- Front end of a robot wrist servo motor: carries the pinion-side bearing and joins the motor to its gearbox. 3,000 a year.
- Datum: gearbox face, z = 0, on the shaft axis; z runs into the motor.
- Gearbox: four M5 screws on a 58 mm square, 37 mm opening, gear oil. The motor slides 0.5 mm each way to set backlash. Face O-ring 39 × 2.5.
- Lip seal 15 × 28 × 7, z = -8.7 to -1.7.
- Bearing 17 × 35 × 10 from z = 6, outer ring bonded. Its circlip, 24.6 mm across when spread, enters from the front.
- Clamp plate: four M3 screws on a 45 mm circle; the bearing stands 0.2 mm proud.
- Stator housing at z = 38: spigot 62.97 × 3, four M4 × 40 screws at (±30.5, ±17), 8 mm in the housing.
- Winding head: 57.6 mm across, from z = 28.
- Peak bearing load: 765 N radial, 285 N axial (205 N from the pinion and 80 N from the springs that preload the bearings).
- Room: 80 mm square.

Seal, bearing, gearbox and housing all meet in this one piece, and 3,000 a year pays for a die. I cast it in A380 with 1 degree of draft on the body and 1.5 in the main core, and leave 0.5 mm of stock where something fits.

The 72 mm flange is 8 mm thick. Its 6.6 mm holes give 0.8 mm of slide, and the 35 mm boss has 1 mm all round in the opening. Chamfered to 7.2 mm, the holes leave an 8.5 mm M5 head a seat only 0.65 mm wide; at 5.5 kN of preload that is about 340 MPa, and A380 yields at about 160. So each M5 screw is fitted with a hardened 10 mm washer under its head, which brings it down to about 145 MPa, and the flange's corners have room for it. The O-ring groove is 2 mm deep, a fifth less than the cord, and its 43.5 mm outer wall grips the 44 mm ring so that it stays in during fitting.

The bearing seat is 35.02 mm, with a 2 mm wide groove for adhesive and a cast notch that feeds it. A 25 mm hole in the web lets the circlip through. Four 3 mm ribs brace the bearing hub. The case screws' heads sink 6 mm, so the 4 mm heads stay clear of the gearbox.

The model, in CadQuery:

```python
"""Front shield. The boss and the flange face are masked from the paint, and stay bright. The flange's cut edges are broken."""

import math
import cadquery as cq

BODY = 70
FRONT_L = 38
CHANNEL_WALL, CHANNEL_ROOT, CHANNEL_FILLET, BODY_EDGE = 22, 34, 2, 3
FLANGE, FLANGE_T, FLANGE_CORNER, FLANGE_EDGE = 72, 8, 6, 1
MOUNT_PITCH, MOUNT_HOLE = 58, 6.6  # M5 screws on hardened 10 mm washers, with room to shift, for setting the backlash
BOSS_D, BOSS_L, NOSE_D, NOSE_L = 35, 9, 32, 3
ORING_BORE, ORING_CORD, GROOVE_W, GROOVE_DEPTH = 39, 2.5, 3.3, 2
ORING_GRIP = 0.5  # the groove's outer wall is so much smaller than the ring, and keeps it in
TIE_FAR, TIE_NEAR, TIE_HOLE, TIE_SEAT_D = 30.5, 17, 4.5, 7.5
FRONT_TIE_L = 40
TIE_GRIP = 8
REGISTER_D = 63
REGISTER_DEPTH = 3.5
LEAD_IN, EDGE_BREAK = 0.5, 0.3
FLANGE_BREAK, GROOVE_BREAK = 0.4, 0.2  # round the flange face, and on both edges of the O-ring's groove
GROOVE_D = ORING_BORE + 2 * ORING_CORD - ORING_GRIP
FRONT_PARTING = FLANGE_T - FLANGE_EDGE
QUARTERS = [(1, 1), (-1, 1), (-1, -1), (1, -1)]
FRONT_TIES = [(a * TIE_FAR, b * TIE_NEAR) for a, b in QUARTERS]
MOUNT_HOLES = [(a * MOUNT_PITCH / 2, b * MOUNT_PITCH / 2) for a, b in QUARTERS]
STOCK, CAST_FILLET = 0.5, 0.8
FLANGE_DRAFT = 2
FRONT_DRAFT = 1
CORE_DRAFT, BOSS_DRAFT = 1.5, 3.5
FRONT_WEB, RIB_T, RIB_TOP = 5, 3, 12.5
LOBE_D, FRONT_HUB_D = 7, 43
FRONT_BEARING = (17, 35, 10)
FRONT_BEARING_X = 6
SEAL_OD = 28
SEAL_DEPTH = 7.3
WEB_HOLE, RELIEF_D, RELIEF_X = 25, 29, 2  # the circlip goes in through the web
GLUE_PLAY, GLUE_GROOVE_D, GLUE_GROOVE_W = 0.02, 35.8, 2  # adhesive for the front outer ring
GLUE_NOTCH, GLUE_ANGLE = 3, 45
PLATE_PCD = 45
PLATE_NIP = 0.2
PLATE_THREAD = 7
PLATE_X = FRONT_BEARING_X + FRONT_BEARING[2]
FRONT_HUB_TOP = PLATE_X - PLATE_NIP
FRONT_BORE_D, GLUE_X = FRONT_BEARING[1] + GLUE_PLAY, FRONT_BEARING_X + (FRONT_BEARING[2] - GLUE_GROOVE_W) / 2
LEAD_R = 31
LEAD_ANGLE = 210
CHANNEL_D = 9.6


def polar(radius, angle):
    return (radius * math.cos(math.radians(angle)), radius * math.sin(math.radians(angle)))


def lean(length, draft):
    return length * math.tan(math.radians(draft))


def turned(points):
    """A half section of (radius, z) corners, revolved about Z."""
    return cq.Workplane("XZ").polyline(points).close().revolve()


def drafted_down(outline, depth, draft):
    """Runs down from z = 0, and narrows by the draft."""
    top = next(iter(outline)).outerWire()
    bottom = top.offset2D(-lean(depth, draft), "intersection")[0].moved(cq.Location((0, 0, -depth)))
    return cq.Workplane(obj=cq.Solid.makeLoft([top, bottom]))


def core_pin(d, length, draft=BOSS_DRAFT):
    """Runs down from z = 0 to a rounded tip."""
    pin = turned([(0, 0), (d / 2, 0), (d / 2 - lean(length, draft), -length), (0, -length)])
    return pin.faces("<Z").edges().fillet(CAST_FILLET)


def tapped_hole(size, depth):
    """A blind tapped hole that runs down from z = 0, with the drill's run-on and point."""
    pitch = {3: 0.5, 4: 0.7}[size]
    core, floor = (size - pitch) / 2, -depth - 2 * pitch
    return turned([(0, 0), (size / 2, 0), (size / 2, -depth), (core, -depth), (core, floor), (0, floor - lean(core, 20))])


def circles(part, d, z):
    """The round edges of one diameter at one level."""
    return [e for e in part.edges("%CIRCLE").vals() if abs(2 * e.radius() - d) < 0.01 and abs(e.Center().z - z) < 0.01]


def body_outline(grow=0.0):
    """Square with four channelled corners; grow offsets it for draft."""
    half, wall = BODY / 2 + grow, CHANNEL_WALL + grow
    return (
        cq.Sketch()
        .rect(2 * half, 2 * wall)
        .rect(2 * wall, 2 * half)
        .circle(CHANNEL_ROOT + grow)
        .clean()
        .vertices("not (>X or <X or >Y or <Y)")
        .fillet(CHANNEL_FILLET - grow)
        .reset()
        .vertices(">X or <X or >Y or <Y")
        .fillet(BODY_EDGE + grow)
        .reset()
    )


CHANNELS = [(a * LEAD_R * math.cos(math.radians(LEAD_ANGLE)), b * LEAD_R * math.sin(math.radians(LEAD_ANGLE))) for a, b in QUARTERS]


def front_core():
    """The die steel that forms the room for the winding head, round the ribbed bearing hub, and hollows the four lobes that take no screw."""
    depth, hub_h = FRONT_L + STOCK - FRONT_WEB, FRONT_HUB_TOP + STOCK - FRONT_WEB
    room = (
        cq.Sketch()
        .circle(REGISTER_D / 2 - STOCK)
        .push([(y, x) for x, y in CHANNELS])
        .circle(CHANNEL_D / 2)
        .reset()
        .clean()
    )
    hub = (
        cq.Sketch()
        .circle(FRONT_HUB_D / 2 + lean(hub_h, BOSS_DRAFT))
        .push([polar(PLATE_PCD / 2, angle) for angle in (0, 90, 180, 270)])
        .circle(LOBE_D / 2 + lean(hub_h, BOSS_DRAFT))
        .reset()
        .clean()
        .vertices()
        .fillet(CAST_FILLET)
        .reset()
    )
    web = cq.Workplane("XY", origin=(0, 0, FRONT_WEB))
    ribs = (
        web.polarArray(PLATE_PCD / 2 + REGISTER_D / 8, 0, 360, 4)
        .rect(REGISTER_D / 4, RIB_T + lean(RIB_TOP - FRONT_WEB, BOSS_DRAFT))
        .extrude(RIB_TOP - FRONT_WEB, taper=BOSS_DRAFT)
    )
    return (
        drafted_down(room, depth, CORE_DRAFT)
        .translate((0, 0, FRONT_WEB + depth))
        .cut(cq.Workplane("XY", origin=(0, 0, FRONT_WEB)).placeSketch(hub).extrude(hub_h, taper=BOSS_DRAFT))
        .cut(ribs)
        .edges("<Z")
        .fillet(CAST_FILLET)
    )


def front_shield_casting():
    """Parted where the flange's rounded back edge starts, with stock on the rim and the hub."""
    top, hub_top = FRONT_L + STOCK, FRONT_HUB_TOP + STOCK
    widest = cq.Sketch().rect(FLANGE, FLANGE).vertices().fillet(FLANGE_CORNER).reset()
    flange = (
        drafted_down(widest, FRONT_PARTING, FLANGE_DRAFT)
        .translate((0, 0, FRONT_PARTING))
        .union(cq.Workplane("XY", origin=(0, 0, FRONT_PARTING)).placeSketch(widest).extrude(FLANGE_EDGE, taper=FLANGE_DRAFT))
        .faces(">Z")
        .edges()
        .fillet(FLANGE_EDGE)
        .faces("<Z")
        .edges()
        .chamfer(FLANGE_BREAK)
    )
    body = (
        cq.Workplane("XY", origin=(0, 0, FRONT_PARTING))
        .placeSketch(body_outline(lean(top - FRONT_PARTING, FRONT_DRAFT)))
        .extrude(top - FRONT_PARTING, taper=FRONT_DRAFT)
    )
    # the foot of the body's walls, all round the flange
    casting = (
        flange.union(body)
        .faces()
        .filter(lambda f: FLANGE_T + 1 < f.Center().z < FRONT_L)
        .edges()
        .filter(lambda e: e.Center().z < FLANGE_T + 0.1)
        .fillet(FLANGE_EDGE)
    )
    # the notch that feeds adhesive to the bearing
    notch = core_pin(GLUE_NOTCH + 2 * STOCK, hub_top - GLUE_X)
    x, y = polar(FRONT_BEARING[1] / 2 - STOCK, GLUE_ANGLE)
    return casting.union(turned(BOSS)).cut(front_core()).cut(notch.translate((x, y, hub_top)))


BOSS = [(0, -BOSS_L), (NOSE_D / 2, -BOSS_L), (BOSS_D / 2, NOSE_L - BOSS_L), (BOSS_D / 2, 0), (0, 0)]
SEAL_BORE = [(SEAL_OD / 2 + LEAD_IN / 2, -BOSS_L), (SEAL_OD / 2, 2 * LEAD_IN - BOSS_L), (SEAL_OD / 2, SEAL_DEPTH - BOSS_L), (WEB_HOLE / 2, SEAL_DEPTH - BOSS_L)]
FRONT_BORE = [(FRONT_BORE_D / 2 + LEAD_IN, FRONT_HUB_TOP), (FRONT_BORE_D / 2, FRONT_HUB_TOP - LEAD_IN), (FRONT_BORE_D / 2, FRONT_BEARING_X),
              (RELIEF_D / 2, FRONT_BEARING_X), (RELIEF_D / 2, RELIEF_X), (WEB_HOLE / 2, RELIEF_X)]
REGISTER_LEAD_IN = 0.3
REGISTER = [(REGISTER_D / 2 + REGISTER_LEAD_IN, 0), (REGISTER_D / 2, REGISTER_LEAD_IN), (REGISTER_D / 2, REGISTER_DEPTH), (REGISTER_D / 2 - 2, REGISTER_DEPTH)]

hub_r = (PLATE_PCD + LOBE_D) / 2 + 1
bores = turned([(0, -BOSS_L), *SEAL_BORE, *FRONT_BORE[::-1], (hub_r, FRONT_HUB_TOP), (hub_r, FRONT_L - REGISTER_DEPTH),
                *[(r, FRONT_L - z) for r, z in REGISTER[::-1]], (FLANGE, FRONT_L), (FLANGE, 2 * FRONT_L), (0, 2 * FRONT_L)])
shield = (
    front_shield_casting()
    .cut(bores)
    .cut(cq.Workplane("XY", origin=(0, 0, GLUE_X)).circle(GLUE_GROOVE_D / 2).extrude(GLUE_GROOVE_W))
    .cut(cq.Workplane("XY").circle(GROOVE_D / 2).circle(GROOVE_D / 2 - GROOVE_W).extrude(GROOVE_DEPTH))
    .cut(cq.Workplane("XY").pushPoints(MOUNT_HOLES).circle(MOUNT_HOLE / 2).extrude(FLANGE_T))
    .cut(cq.Workplane("XY").pushPoints(FRONT_TIES).circle(TIE_SEAT_D / 2).extrude(FRONT_L + TIE_GRIP - FRONT_TIE_L))
    .cut(cq.Workplane("XY").pushPoints(FRONT_TIES).circle(TIE_HOLE / 2).extrude(FRONT_L))
)
for angle in (0, 90, 180, 270):
    shield = shield.cut(tapped_hole(3, PLATE_THREAD).translate((*polar(PLATE_PCD / 2, angle), FRONT_HUB_TOP)))
for z, d, size in ((0, GROOVE_D, GROOVE_BREAK), (0, GROOVE_D - 2 * GROOVE_W, GROOVE_BREAK), (0, TIE_SEAT_D, EDGE_BREAK), (0, MOUNT_HOLE, EDGE_BREAK), (FLANGE_T, MOUNT_HOLE, EDGE_BREAK)):
    shield = shield.newObject(circles(shield, d, z)).chamfer(size)

result = shield
```
